Two coils of different phases can lie side by side in one slot of a servo stator, and this piece keeps them apart; twelve slots in 20,000 motors need 240,000 a year. On the slot's centre line, measured from the motor's axis, the free lane is 2.4 mm wide and runs from the slot wedge at 29.1 mm to the liner at about 41.7 mm. The stack is 85 mm long, and the coils' rounded ends stand up to 9.6 mm out of it at each end. The piece goes in endwise after winding, must stay put until varnish fixes it, and must leave no path between the coils shorter than 3 mm round its two ends, at up to 125 °C.

Film does this job with the least loss of slot room. Polyester of 0.25 mm is cut on a steel-rule die and folded hot into a long U.

A single flat strip would lie loose in a 2.4 mm lane. The folded one is pinched to enter and then springs open against both coils, which holds it until the varnish sets and puts two layers between the phases. Folded to the lane's own 2.4 mm it would press on neither coil and could slide out. So each leg leans out by 9.3°: the free legs stand 6 mm apart over their ends, and the lane bends each in by 1.8 mm. The program draws the piece free, as it leaves the folding tool. In the lane the fold rests on the slot wedge, and the legs reach to 41.4 mm radius, just short of the liner; varnish has to fill what is left there.

It is 97 mm long, so 6 mm stands out at each end of the stack. It need not cover the full 9.6 mm of coil: the coil ends are rounded, and where the film stops they have already parted to about 3.8 mm.

The part in build123d (millimetres):

```python
"""Phase separator. Folded film, drawn free, as it leaves the folding tool. It is pinched into the needle's lane, and springs open against both coils."""

from math import cos, radians
from build123d import *

SHEET_T, SHEETS = 0.5, 170
STACK_L = SHEETS * SHEET_T
TEETH = 12
HALF_PITCH = 180 / TEETH
SLOT_IN = 28.6
SLOT_OUT = 40.7
NEEDLE_LANE = 2.4  # stays free between two finished coils, for the winder's needle
FILM_T = 0.25
LEG_LEAN = 9.3  # degrees; the free legs stand 6 apart over their ends, and the lane bends each in by 1.8
SEPARATOR_OUT = 6
SEPARATOR_L = STACK_L + 2 * SEPARATOR_OUT


def separator_span():
    """Along the slot: from the fold, which lies on the wedge, to the ends of the legs when the lane holds them straight."""
    return SLOT_IN + 2 * FILM_T, SLOT_OUT / cos(radians(HALF_PITCH)) - 3 * FILM_T


fold, end = separator_span()
fold_r = NEEDLE_LANE / 2
leg_l = end - fold - fold_r + radians(LEG_LEAN) * (fold_r - FILM_T / 2)  # the open fold leaves a little of its arc to the leg
with BuildPart() as strip:
    with BuildSketch():
        with BuildLine():
            tips = []
            for inset in (0, FILM_T):
                bend = JernArc((0, fold + inset), (1, 0), fold_r - inset, 90 - LEG_LEAN)
                leg = Line(bend @ 1, bend @ 1 + (bend % 1) * leg_l)
                tips.append(leg @ 1)
            Line(*tips)
            mirror(about=Plane.YZ)
        make_face()
    extrude(amount=SEPARATOR_L, dir=(0, 0, 1))

result = strip.part
```
